This is the lower half of a 106 g toy quadcopter's body, and it carries everything else. We need 50,000 a year. Datum: body centre at the seam, z up, y to the rear, arms on the diagonals, mm.

- Upper half: meets at z 0. Screws: 1.7 at 31 and 91 out, 1.4 at 127.7.
- Drives: shafts 114.5 out. Pegs 1.3 x 2.4 stand 13.1 from each shaft, ±70° off the arm. Gears need an opening below. Its pod cover snaps in from below: a teardrop, radius 12.7 round the shaft and 6 round the motor, 13 inboard.
- Legs: plug in at z -12, 39 to 51 out. Each brings 20 N up at 83 out.
- Board: 40 square, underside z -3.2, screws 26.8 apart.
- Cell: 20 x 38 x 8, from below.
- Door: 2.6 pins at y -22.6, z -15.7, ends x ±13.2. Hold it shut; a fingernail frees it.
- Lamp lenses: 30 x 9.6, 71.5 out.
- Sockets: 4.2 x 6.6 at (-23, 7), 3.4 x 5.8 at (15.8, 2).
- Switch: 8.5 x 3.7, rear wall.

Weight matters and the shape is large and hollow, so I mould it in polypropylene with a 0.7 mm skin and 0.6° of draft on most ribs and posts. Polypropylene also lets me mould the door's latch in one piece with the shell. It hangs from the bay's ceiling, 8 wide and about 1.6 thick. Its barb hooks 0.6 under the door. Moving it that far, 8.3 mm below the root, strains the latch by 1.5 × 1.6 × 0.6 / 8.3² = 2%.

A leg's 20 N acts some 38 mm outboard of its root. Each leg therefore gets a socket about 9 deep, closed all round and tied by ribs to the nearest screw well and to both flanks of the arm.

The bay is a box with windows in its ceiling, and the door goes in through the front one. The board's posts are webbed to the bay. Small horns stand 1.5 above the seam and line up the upper half. Three slots in each flank of an arm let air through.

The part in build123d (millimetres):

```python
"""Lower shell."""

import math
from functools import cache
from build123d import *

seam_z = 70.5  # the seam over the floor
arm_turn = 45  # the first arm, from +x; the others follow at right angles
shaft_x = 114.5  # 162 between neighbouring rotors
pod_x = 116
wall, rib_t, draft = 0.7, 0.7, 0.6
play = 0.1  # on each side of a loose seat
seat_h = 3  # of the straight seats of the sockets
outline = [(20.1, 28), (23.5, 23.5), (28, 20.1), (34, 17.5), (43, 15.1), (54, 13), (66, 11), (78, 9.3), (88, 8.5), (96, 9.4), (103, 11.7), (109, 13.6), (pod_x, 14.4)]  # station, half width
waist = outline[1][0]
crown = [(0, 20.4), (12, 19.4), (23, 17.1), (31, 15.4), (45, 13.4), (60, 11.8), (80, 10.3), (98, 9.9), (112, 10.1)]  # station, height
keel = [(0, 18.2), (24, 18.1), (37, 16.2), (50, 12.4), (60, 10.1), (72, 8.2), (86, 6.4), (98, 6.2), (112, 7)]  # station, depth
fullness = [(waist, 0, 4.2, 7), (34, 0.42, 3.5, 4.8), (46, 0.78, 2.9, 2.9), (61, 0.94, 2.6, 2.6), (83, 1, 2.6, 2.6), (99, 1, 2.7, 2.8), (pod_x, 1, 2.6, 4.3)]  # station, share of it that the section's top has reached, squareness above and below
skin_lean = 0.03
big_clear = 1.9
small_pilot = 1.1
small_boss = 3.0
root_x, neck_x, tip_x = 31, 91, 127.7  # the three screws of an arm
well_d, well_floor = 4.0, 1.2
gate_pad_x, gate_pad_d = -13, 3.4  # pads for the sprues of the shells
vent_x, vent_pitch, vent_w = 53.3, 2.7, 1.3
lower_vent_y, lower_vent_z = 10.6, -2.4
module = 0.4
wheel_teeth = 55
pinion_teeth = 10
gear_centres = module * (wheel_teeth + pinion_teeth) / 2
wheel_hub_z = -3.6
bush_proud = 0.2
end_play = 0.3
lower_bush_z = wheel_hub_z + end_play
carrier_z = lower_bush_z + bush_proud
brace_r = 13.1
brace_turn = 70
peg_d, peg_l, peg_boss = 1.3, 2.4, 2.7  # the drive's pegs, which locate it in this shell, and the bosses that take them
pod_seat_z = carrier_z - 0.9
cover_r = 12.7
cover_tail_r = 6
cover_hook_turn = 38
leg_rows = [(-seam_z, 78, 88.6, 5.6), (-69.3, 77.9, 88.3, 5.4), (-66.5, 77.6, 84.6, 3.5), (-64, 77, 82.8, 3), (-53, 72.8, 78.2, 3), (-41, 65.2, 71.8, 3.1), (-34, 58.6, 67.2, 3.3), (-29, 51.6, 63.4, 3.6), (-25.5, 44.8, 60.6, 3.9), (-22, 41.2, 57.8, 4.1), (-16, 39.8, 53.8, 4.1), (-12, 39.4, 51.4, 4)]  # height, inner and outer station, half width
leg_top_z = leg_rows[-1][0]
tenon_l = 9
tenon_inset = 0.45
prong_x = 39.5
catch_z = leg_top_z + tenon_l
leg_rib_x = 44.8
lens_x = 71.5
lens_z = -6.5
lens_tilt = 7.5
lens_l = 30
lens_w = 9.6
lens_flange = 0.7
bay_half, bay_front_y, bay_rear_y, bay_top_z, belly_z = 11, -25.55, 27.1, -7.1, -18.6
door_t = 1
hinge_y = -22.6
hinge_z = -15.7
hinge_d = 2.6
hinge_out = 13.2
latch_w = 8
latch_y = 23.8
latch_t = 1.6
latch_barb = 0.8
latch_z = -15.4
latch_sunk = 0.7
cell_w, cell_l, cell_t, cell_y, cell_room = 20, 38, 8, -0.4, 0.5  # an 802036 pouch and 2 for its protection board
pad_t = 1.5
pad_squeeze = 0.5
cell_z = bay_top_z - pad_t + pad_squeeze - cell_t
socket_x = -23
socket_y = 7
socket_l = 6.6
socket_w = 4.2
notch_y = 21
flange_w = 0.5
board_z = -3.2
board_holes = 26.8
switch_l = 8.5
switch_w = 3.7
switch_h = 3.5
switch_y = 28.4
switch_z = -1.3
jack_x = 15.8
jack_y = 2
jack_w = 3.4
jack_l = 5.8


def blend(rows, x):
    """The values at x on a smooth curve through the rows, level at both ends."""
    x = min(max(x, rows[0][0]), rows[-1][0])
    k = max(i for i in range(len(rows) - 1) if rows[i][0] <= x)
    h = rows[k + 1][0] - rows[k][0]
    t = (x - rows[k][0]) / h

    def slope(i, c):
        if i in (0, len(rows) - 1):
            return 0
        p, q = ((rows[j + 1][c] - rows[j][c]) / (rows[j + 1][0] - rows[j][0]) for j in (i - 1, i))
        return math.copysign(min(math.sqrt(p * q), 3 * abs(p), 3 * abs(q)), p) if p * q > 0 else 0

    return [(1 + 2 * t) * (1 - t) ** 2 * rows[k][c] + t * t * (3 - 2 * t) * rows[k + 1][c] + h * t * (1 - t) * ((1 - t) * slope(k, c) - t * slope(k + 1, c)) for c in range(1, len(rows[0]))]


def lean(height, angle=draft):
    return abs(height) * math.tan(math.radians(angle))


def pin(d, z0, z1, x=0, y=0, angle=draft):
    """A post or hole that is d across at z1 and grows toward its root at z0."""
    way = Plane((x, y, z0), x_dir=(1, 0, 0), z_dir=(0, 0, z1 - z0))
    return Solid.make_cone(d / 2 + lean(z1 - z0, angle), d / 2, abs(z1 - z0), way) if angle else Solid.make_cylinder(d / 2, abs(z1 - z0), way)


def slab(x0, x1, y0, y1, z0, z1, angle=draft):
    """A rib or pocket that has these sides at z1 and grows toward its root at z0."""
    (x0, x1), (y0, y1), e = sorted((x0, x1)), sorted((y0, y1)), lean(z1 - z0, angle)
    with BuildPart() as rib:
        with BuildSketch(Plane.XY.offset(z0)):
            with Locations(((x0 + x1) / 2, (y0 + y1) / 2)):
                Rectangle(x1 - x0 + 2 * e, y1 - y0 + 2 * e)
        extrude(amount=abs(z1 - z0), dir=(0, 0, z1 - z0), taper=angle)
    return rib.part.solid()


def block(x, y, length, width, z0, z1, grow=0, angle=0):
    return slab(x - length / 2 - grow, x + length / 2 + grow, y - width / 2 - grow, y + width / 2 + grow, z0, z1, angle)


def on_arms(*shapes):
    return [shape.rotate(Axis.Z, arm_turn + 90 * k) for k in range(4) for shape in shapes]


def skin_point(side, x, turn):
    """The skin over (side 1) or under (side -1) the seam: turn runs from 0 at the rim to 1 on the arm's middle."""
    share, *powers = blend(fullness, x)
    power, rim, middle = powers[side < 0], Vector(x, blend(outline, x)[0]), Vector(x * share, 0)
    c, s = abs(math.cos(turn * math.pi / 2)), math.sin(turn * math.pi / 2)
    size = (c**power + s**power) ** (-1 / power)
    plan = middle + (rim - middle) * (c * size * (1 - skin_lean * s * size))
    return plan + Vector(0, 0, side * s * size * blend(crown if side > 0 else keel, plan.length)[0])


def inner_point(side, x, turn, inset):
    e = 0.001
    along = skin_point(side, min(x + e, pod_x), turn) - skin_point(side, max(x - e, waist), turn)
    across = skin_point(side, x, min(turn + e, 1)) - skin_point(side, x, max(turn - e, 0))
    nx, ny, nz = along.cross(across).normalized() * side
    if x == waist:
        nx = ny = (nx + ny) / 2 * (turn < 1)
    return skin_point(side, x, turn) + Vector(nx * (x < pod_x), ny * (turn < 1), nz * (turn > 0)).normalized() * inset


@cache
def skin(side, inset=0):
    """One half of the X-shaped body: eight like flanks and four round pod ends."""
    stations = [waist + (pod_x - waist) * (k / 30) ** 1.1 for k in range(30)] + [pod_x]
    sections = [Edge.make_spline([inner_point(side, x, j / 10, inset) for j in range(11)], parameters=list(range(11))) for x in stations]
    flank = Shell.make_loft([Wire([section]) for section in sections]).face()
    pod_end = Face.revolve(sections[-1], -180, Axis((pod_x, 0, 0), (0, 0, 1)))
    hull = Shell(on_arms(flank, flank.mirror(Plane.XZ), pod_end))
    base = Face(Wire([edge for edge in hull.edges() if abs(edge.center().Z) < 0.001]))
    return Solid(Shell([*hull.faces(), base])).fix()


lens_at = Pos(lens_x, 0, lens_z) * Rot(0, -lens_tilt, 0)
pegs = [Vector(brace_r, 0).rotate(Axis.Z, s * brace_turn) for s in (-1, 1)]  # from the rotor shaft


def teardrop(grow):
    """The plan of the pod cover, round the wheel and the pinion; the origin is on the rotor shaft."""
    big, small = cover_r + grow, cover_tail_r + grow
    c = (big - small) / gear_centres
    s = math.sqrt(1 - c * c)
    with BuildSketch() as plan:
        with BuildLine():
            front = ThreePointArc((-big * c, -big * s), (big, 0), (-big * c, big * s))
            tail = ThreePointArc((-gear_centres - small * c, small * s), (-gear_centres - small, 0), (-gear_centres - small * c, -small * s))
            Line(front @ 1, tail @ 0)
            Line(tail @ 1, front @ 0)
        make_face()
    return plan.sketch.face()


def horseshoe(x0, x1, half, z):
    """A level section of the leg, flat on its inner side."""
    nose = x0 + (x1 - x0) * 4 / 3
    curve = Edge.make_bezier((x0, -half, z), (nose, -0.66 * half, z), (nose, 0.66 * half, z), (x0, half, z))
    return Wire([curve, Edge.make_line(curve @ 1, curve @ 0)])


def tenon(grow, z0, z1):
    """The leg's tenon from z0 to z1, or with grow the bore or the wall of its socket."""
    _, x0, x1, half = leg_rows[-1]
    rings = []
    for z in (z0, z1):
        e = grow - math.tan(math.radians(draft)) * (z - leg_top_z)
        rings.append(horseshoe(x0 + play - e, x1 - tenon_inset + e, half - tenon_inset + e, z))
    return Solid.make_loft(rings, ruled=True)


def leg_socket(grow):
    z, x0, x1, half = leg_rows[-1]
    return Solid.make_loft([horseshoe(x0 - grow - 0.1, x1 + 4.4 + grow, half + 0.7 + grow, z - 8), horseshoe(x0 - grow, x1 + 0.4 + grow, half + 0.1 + grow, z + grow - 2 * play)], ruled=True)


def arm_vents(side, y, z):
    """Three slots in each flank of an arm, from y outward and from z away from the seam."""
    return [slab(vent_x + k * vent_pitch - vent_w / 2, vent_x + k * vent_pitch + vent_w / 2, s * (y - 0.5 * k), s * 16, side * 14, z, 1) for k in (-1, 0, 1) for s in (-1, 1)]


@cache
def lower_shell_form():
    """The lower shell's outside, the room inside it, the holes that open from that room, and the horns that stand over the seam."""
    vents = arm_vents(-1, lower_vent_y, lower_vent_z)
    tip_boss = pin(small_boss, pod_seat_z, 0, tip_x)
    socket_top_z = catch_z - play / 2
    with BuildPart() as pod_opening:
        with BuildSketch(Plane.XY.offset(pod_seat_z - 1)):
            with Locations((shaft_x, 0)):
                add(teardrop(play))
        extrude(amount=2.4)
        add(pin(small_boss + 0.1, pod_seat_z - 2, 0, tip_x), mode=Mode.SUBTRACT)
        add([pin(peg_boss + 0.1, pod_seat_z - 2, 0, shaft_x + peg.X, peg.Y) for peg in pegs], mode=Mode.SUBTRACT)
    with BuildPart() as lens_window:
        with BuildSketch(Plane.XY.offset(-14)):
            with Locations((lens_x, 0)):
                Ellipse(lens_l / 2 + 2 * play, lens_w / 2 + play)
        extrude(amount=12)
        split(bisect_by=Plane(lens_at).offset(0.5), keep=Keep.BOTTOM)
    arm_cuts = [
        slab(neck_x - 2.6, 135, -18, 18, -10, pod_seat_z, 2),
        leg_socket(2 * play),
        pin(well_d, -20, -well_floor, root_x),
        *vents,
    ]
    arm_holes = [
        pod_opening.part,
        lens_window.part,
        pin(big_clear, -2, 1, root_x, angle=0),
        pin(big_clear, pod_seat_z - 1, carrier_z + 0.5, neck_x, angle=0),
        tenon(play / 2, leg_top_z - 0.5, socket_top_z + 0.5),
    ]
    with BuildPart() as latch:  # hangs from the bay's ceiling; its tip lies sunk in the door, and a fingernail frees it with about 5 N
        with BuildSketch(Plane.YZ):
            y, tip_z = latch_y - latch_barb, belly_z + latch_sunk
            Polygon((y - 0.2, bay_top_z + 1), (y, latch_z - 0.3), (latch_y, latch_z - 1.6), (latch_y, tip_z), (latch_y + latch_t - 0.1, tip_z), (latch_y + latch_t + 0.1, bay_top_z + 1), align=None)
        extrude(amount=latch_w, both=True)
        add(slab(-latch_w / 2, latch_w / 2, 0, 30, bay_top_z + 1, belly_z), mode=Mode.INTERSECT)
    with BuildPart() as cell_stops:  # their lead-ins centre the cell
        with BuildSketch(Plane.YZ):
            for s in (-1, 1):
                y = cell_l / 2 + cell_room
                Polygon(*[(cell_y + s * u, bay_top_z + z) for u, z in ((y - 0.04, 0.3), (y, -3), (y + 0.35, -4.5), (y + 0.95, -4.5), (y + 1, 0.3))][::s], align=None)
        extrude(amount=5, both=True)
        add(slab(-4, 4, -30, 30, bay_top_z + 1, belly_z), mode=Mode.INTERSECT)
    with BuildPart() as bay:
        add(slab(-bay_half, bay_half, bay_front_y, bay_rear_y, -21, bay_top_z))
        for y0, y1 in ((bay_front_y + 0.02, hinge_y + hinge_d / 2 + 0.3), (-18, -13), (-9, 0), (4, 13)):  # windows in the ceiling; the door goes in through the first
            add(slab(-bay_half + 0.02, bay_half - 0.02, y0, y1, bay_top_z - 0.5, bay_top_z + 1.5, 0))
        for s in (-1, 1):
            add(slab(s * (bay_half - 1.3), s * (bay_half + 1), notch_y - 1.2, notch_y - 0.4, bay_top_z + 1, belly_z + door_t + play), mode=Mode.SUBTRACT)  # stops of the door
            add([slab(s * (cell_w / 2 + cell_room), s * (bay_half + 1), y - 0.4, y + 0.4, bay_top_z + 0.3, cell_z + 0.4) for y in (-11, 2, 14.5)], mode=Mode.SUBTRACT)  # guides of the cell
        add([latch.part, cell_stops.part], mode=Mode.SUBTRACT)
    sockets = [(jack_x, jack_y, jack_w, jack_l), (socket_x, socket_y, socket_w, socket_l)]  # of camera and cell
    with BuildPart() as outside:
        add(skin(-1))
        add(slab(-bay_half - 1.1, bay_half + 1.1, bay_front_y - 1.8, bay_rear_y + 1.1, -13, belly_z, 2))  # frame round the door; its front edge stops the swing
        add(block(0, hinge_y, 2 * hinge_out, hinge_d, -13, belly_z + 0.6, 1.1, 2))  # floor under the door's pegs
        add(pin(gate_pad_d, -13, belly_z, gate_pad_x, angle=2))  # pad for the sprue
        add([block(*socket, -13, belly_z, flange_w + 0.3, 2) for socket in sockets])  # pads for the sockets
        add([*on_arms(*arm_cuts), bay.part], mode=Mode.SUBTRACT)
        add(on_arms(*arm_holes), mode=Mode.SUBTRACT)
        add([block(*socket, -20, belly_z + seat_h + 0.6, play) for socket in sockets], mode=Mode.SUBTRACT)

    # Seats, wells, ribs and posts
    ribs, horns = [], []
    for x in (leg_rib_x, lens_x + 5):
        y = blend(outline, x + 0.5)[0] - wall
        for s in (-1, 1):
            ribs.append(slab(x - rib_t / 2, x + rib_t / 2, s * (y - 1.7), s * (y + 2), -18, 0))
            horns.append(slab(x - rib_t / 2, x + rib_t / 2, s * (y - 1.7), s * (y - 0.25), 0, 1.5, 0))
    for s in (-1, 1):  # at the waist, left and right
        y = waist * math.sqrt(2) - wall
        ribs.append(slab(s * (y - 1.7), s * (y + 2), -rib_t / 2, rib_t / 2, -18, 0))
        horns.append(slab(s * (y - 1.7), s * (y - 0.25), -rib_t / 2, rib_t / 2, 0, 1.5, 0))
    with BuildPart() as lens_seat:
        with BuildSketch(Plane(lens_at)):
            Ellipse(lens_l / 2 + lens_flange + play, lens_w / 2 + lens_flange + play)
        extrude(amount=4, dir=(0, 0, -1))
    arm_floors = [
        slab(neck_x - 2.6 - wall, 135, -18, 18, -10, carrier_z, 2),
        leg_socket(2 * play + wall + 0.1),
        lens_seat.part,
    ]
    arm = [
        pin(well_d + 2 * wall, -20, 0, root_x),
        tip_boss,
        *(pin(peg_boss, pod_seat_z, 0, shaft_x + peg.X, peg.Y) for peg in pegs),
        *(Pos(shaft_x, 0) * slab(cover_r + 0.15, 17, -0.5, 0.5, pod_seat_z, 0).rotate(Axis.Z, s * cover_hook_turn) for s in (-1, 1)),  # catches of the pod cover
        tenon(play / 2 + wall + 0.05, leg_top_z, socket_top_z),  # the leg's socket, tied to the screw's well and to both flanks
        slab(root_x, prong_x, -rib_t / 2, rib_t / 2, -18, socket_top_z - 0.5),
        slab(leg_rib_x - rib_t / 2, leg_rib_x + rib_t / 2, -16, 16, -18, socket_top_z - 0.5, 0.5),
        *ribs[:4],
    ]
    posts = [(a * board_holes / 2, b * board_holes / 2) for a in (-1, 1) for b in (-1, 1)]
    with BuildPart() as centre:
        add(slab(-bay_half - wall, bay_half + wall, bay_front_y - wall, bay_rear_y + wall, -21, bay_top_z + wall))
        add(slab(-latch_w / 2 - 0.8, latch_w / 2 + 0.8, latch_y - 0.2, bay_rear_y + wall - 0.1, bay_top_z, bay_top_z + 2.2))  # root of the latch
        add([pin(small_boss, -21, board_z, x, y) for x, y in posts])
        add([slab(math.copysign(bay_half + 0.3, x), x, y - 0.7, y + 0.7, -21, bay_top_z) for x, y in posts])  # webs tie the posts to the bay
        add([slab(s * bay_half, s * (hinge_out + 1.2), hinge_y - hinge_d / 2 - 1, hinge_y + hinge_d / 2 + 1.8, -21, hinge_z + 2.5) for s in (-1, 1)])
        add([slab(s * 3.4, s * (switch_l / 2 + 0.9), bay_rear_y, 35, -21, 0) for s in (-1, 1)])
        add([block(*socket, -21, belly_z + seat_h, wall + play, draft) for socket in sockets])
        add([pin(small_pilot - 0.1, board_z + 1, board_z - 5, x, y) for x, y in posts], mode=Mode.SUBTRACT)
    with BuildPart() as room:
        add(skin(-1, wall))
        add(on_arms(*arm_floors), mode=Mode.SUBTRACT)
        add([*on_arms(*arm), *ribs[4:], centre.part], mode=Mode.SUBTRACT)
    holes = [
        *on_arms(pin(small_pilot - 0.05, 0, pod_seat_z - 0.2, tip_x)),
        *on_arms(*(pin(peg_d + play, 0, -peg_l - 0.3, shaft_x + peg.X, peg.Y) for peg in pegs)),  # take the carrier's pegs
        *(slab(s * (bay_half - 0.3), s * (hinge_out + 0.3), hinge_y - hinge_d / 2 - play, hinge_y + hinge_d / 2 + play, 0, hinge_z - hinge_d / 2 - play) for s in (-1, 1)),  # seats of the door's pegs
        slab(-latch_w / 2 - 0.2, latch_w / 2 + 0.2, latch_y - latch_barb - 0.4, latch_y, 0, latch_z - play / 2),  # window over the latch's barb
        slab(-switch_l / 2 - play, switch_l / 2 + play, switch_y - play, switch_y + switch_h + play, 0, switch_z - switch_w / 2),
        slab(-2.4, 2.4, switch_y + switch_h, 36, 0, switch_z - 1.1, 0),  # slot for the switch's lever
    ]
    return outside.part, room.part, holes, [*on_arms(*horns[:4]), *horns[4:]]


outside, room, holes, horns = lower_shell_form()
with BuildPart() as shell:
    add(outside)
    add(room, mode=Mode.SUBTRACT)
    add(holes, mode=Mode.SUBTRACT)
    add(horns)

result = shell.part
```
